- Tray of a swappable battery pack, slid into a vehicle from behind and carried by its rear plate.
- Datum: front face, underside, centre line; left is the vehicle's left.
- Contents: two blocks in line, each 181 × 167 × 77 mm and 5.2 kg, with leads along their left side.
- The bay's mouth is 194 × 82.5 mm, its upper left corner cut by 10 mm. The rear wall allows 385 mm of length.
- Front: two insulated studs in 9.2 mm holes, 83 mm left, 36 and 62 mm up; a plastic nose on four M3 points, 83 mm right and 42 mm left, 14 and 67 mm up. At each side the nose has a pocket towards the case, 2 mm wide, 31 mm high and 4.5 mm deep, centred 49 mm up.
- Rear plate: M4 screws above and below, 75 mm either side, 375 mm back.
- A latch cam, 4 mm thick and 16 mm wide, swings down into the right side. It reaches 32 mm from its axis, which lies 118 mm right and 40 mm up. The cam's front face lies 370 mm back, and it must draw the pack home.
- Carried upright, the blocks hang on the front wall with 102 N.
- 400 a year.

The blocks alone weigh 10.4 kg and one person carries them, so the case is 1.5 mm aluminium, folded from one blank without welding.

It measures 192 × 81 mm outside. Inside, 78 mm takes the blocks' height, and 189 mm leaves a 22 mm channel for the leads. The left side leans in at the top to follow the mouth's cut corner, so the pack goes in one way up only. Lips reach 30 mm in over the blocks and stiffen the sides, and the rear stays open to load them.

The front wall folds up from the floor. Carried upright, it would open under 102 N, so a tongue on each edge locks into a slotted ear on the side.

The cam's slot starts 0.2 mm ahead of the locked cam. Higher up, where the cam enters, its front edge slopes forward by 2 mm, and the turning cam wedges the pack home along it.

The part in FreeCAD (millimetres):

```python
"""Battery case, drawn where it sits in the vehicle: +x is left, +y is to the rear, and x = 0 is the centre line.
The front face lies at y = 16 and the underside at z = 54."""

import FreeCAD as App
import Part
from FreeCAD import Vector
from math import acos, cos, tan

SIDES = (1, -1)  # left, right
REAR = Vector(0, 1, 0)
THIN = 1.5
SHEET = 2
CLEAR = {3: 3.4, 4: 4.5, 5: 5.5, 6: 6.6}  # ISO 273 clearance holes
CLINCH = {3: (4.2, 6.3, 1.5), 4: (5.4, 7.9, 2), 5: (6.4, 8.7, 2), 6: (8.7, 11, 4)}  # hole, body, height
HALF_L = 405
WALL_Y = HALF_L - SHEET  # outer face of the rear wall
WALL_IN = WALL_Y - SHEET
CASE_X, CASE_Z, CASE_H, CASE_FRONT, CASE_LIP = 96, 54, 81, 16, 30
CASE_TOP, CASE_KEY = CASE_Z + CASE_H, 10  # one bevelled corner lets the pack in one way up only
TONGUE_Z, TONGUE_H, TONGUE_EAR = 103, 14, 4  # the front wall locks into slots in both sides
GUARD_SCREWS = [(x, z) for x in (-83, 42) for z in (68, 121)]
CASE_SCREWS = [(s * 75, 391) for s in SIDES]
LATCH_Z = 94
LATCH_L = 13
CAM_W = 16
CAM_T = 4
CAM_Y = WALL_Y - LATCH_L - CAM_T  # the cam's front face, which holds the pack in
KEEPER_W, KEEPER_PLAY, KEEPER_RAMP, KEEPER_Z = 7, 0.2, 2, (84, 124)  # the cam wedges the pack home along the ramp
LEAF_PITCH = 26
CONTACT_X, CONTACT_Z = 83, 103
STUD_Z = [CONTACT_Z + s * LEAF_PITCH / 2 for s in SIDES]  # plus, minus
COLLAR_HOLE = 9.2


def at_x(x):
    return App.Placement(Vector(x, 0, 0), App.Rotation(Vector(1, 1, 1), 120))


def at_y(y):
    """The plane across the vehicle at y; it looks to the front."""
    return App.Placement(Vector(0, y, 0), App.Rotation(Vector(1, 0, 0), 90))


def at_z(z):
    return App.Placement(Vector(0, 0, z), App.Rotation())


def beside(points, gap):
    """The polyline that runs gap to the left of points."""
    ways = [(b - a).normalize() for a, b in zip(points, points[1:])]
    lefts = [Vector(-w.y, w.x, 0) for w in ways]
    pairs = zip(lefts[:1] + lefts, lefts + lefts[-1:])
    return [p + (a + b) * (gap / (1 + a.dot(b))) for p, (a, b) in zip(points, pairs)]


def rounded_corner(a, b, c, r):
    """Start, middle and end of the arc of radius r that rounds the corner at b."""
    into, out = (b - a).normalize(), (c - b).normalize()
    half = acos(into.dot(out)) / 2
    return b - into * (r * tan(half)), b + (out - into).normalize() * (r * (1 / cos(half) - 1)), b + out * (r * tan(half))


def folded(plane, points, t, r=None):
    """Section of folded sheet: one face runs through points, and the metal lies to its left."""
    r, near = r or t, [Vector(x, y, 0) for x, y in points]
    far = beside(near, t)
    edges = []
    for side, across in ((near, far[-1]), (far[::-1], near[0])):
        here = side[0]
        for a, b, c in zip(side, side[1:], side[2:]):
            outside = (b - a).cross(c - b).z > 0
            start, middle, end = rounded_corner(a, b, c, r + t * outside)
            edges.append(Part.LineSegment(here, start).toShape())
            edges.append(Part.Arc(start, middle, end).toShape())
            here = end
        edges.append(Part.LineSegment(here, side[-1]).toShape())
        edges.append(Part.LineSegment(side[-1], across).toShape())
    section = Part.Face(Part.Wire(edges))
    section.Placement = plane
    return section


def circles(plane, points, d):
    faces = [Part.Face(Part.Wire(Part.makeCircle(d / 2, Vector(x, y, 0)))) for x, y in points]
    sketch = Part.Compound(faces)
    sketch.Placement = plane
    return sketch


def outline(plane, points):
    sketch = Part.Face(Part.makePolygon([Vector(x, y, 0) for x, y in points + points[:1]]))
    sketch.Placement = plane
    return sketch


def pack_section(side=0, below=0):
    """The battery pack seen from its end, with play at the sides and top, and below."""
    x, low, high = CASE_X + side, CASE_Z - below, CASE_TOP + side
    return [(-x, low), (x, low), (x, high - CASE_KEY), (x - CASE_KEY, high), (-x, high)]


front, lip, wall = CASE_FRONT + 2 * THIN + 1, CASE_X - CASE_LIP, CASE_FRONT + THIN / 2
right_low, left_low, *key, right_top = pack_section()
seat, (low, high) = CAM_Y - KEEPER_PLAY, KEEPER_Z

case = folded(at_y(front), [(-lip, CASE_TOP), right_top, right_low, left_low, *key, (lip, CASE_TOP)], THIN).extrude(REAR * (WALL_IN - front))
half_w = CASE_X - 2 * THIN - 1
front_wall = folded(at_x(-half_w), [(CASE_FRONT, CASE_TOP - THIN), (CASE_FRONT, CASE_Z), (CASE_FRONT + 30, CASE_Z)], THIN).extrude(Vector(2 * half_w, 0, 0))
front_wall = front_wall.cut(outline(at_y(CASE_FRONT), [*key, (CASE_X, CASE_TOP)]).extrude(REAR * THIN))
case = case.fuse(front_wall).removeSplitter()

for s in SIDES:  # a slotted ear on each side takes a tongue of the front wall
    x = s * (CASE_X - THIN / 2) - THIN / 2
    ear_l, ear_h = 2 * (front - CASE_FRONT + TONGUE_EAR), TONGUE_H + 4 * TONGUE_EAR
    ear = Part.makeBox(THIN, ear_l, ear_h, Vector(x, front - ear_l / 2, TONGUE_Z - ear_h / 2))
    ear = ear.makeFillet(2, [e for e in ear.Edges if e.BoundBox.XLength > THIN / 2])
    slot_l, slot_h = THIN + 0.3, TONGUE_H + 0.6
    slot = Part.makeBox(THIN, slot_l, slot_h, Vector(x, wall - slot_l / 2, TONGUE_Z - slot_h / 2))
    case = case.fuse(ear).removeSplitter().cut(slot)

tongue = Part.makeBox(2 * CASE_X, THIN, TONGUE_H, Vector(-CASE_X, CASE_FRONT, TONGUE_Z - TONGUE_H / 2))
case = case.fuse(tongue).removeSplitter()

case = case.cut(circles(at_y(CASE_FRONT), [(CONTACT_X, z) for z in STUD_Z], COLLAR_HOLE).extrude(REAR * THIN))
case = case.cut(circles(at_y(CASE_FRONT), GUARD_SCREWS, CLINCH[3][0]).extrude(REAR * THIN))
case = case.cut(circles(at_z(CASE_Z), CASE_SCREWS, CLEAR[4]).extrude(Vector(0, 0, CASE_H)))
keeper = [(seat, low), (seat + KEEPER_W, low), (seat + KEEPER_W, high), (seat - KEEPER_RAMP, high), (seat, LATCH_Z + CAM_W / 2)]
case = case.cut(outline(at_x(-CASE_X), keeper).extrude(Vector(THIN, 0, 0)))

result = case.removeSplitter()
Part.show(result)
```
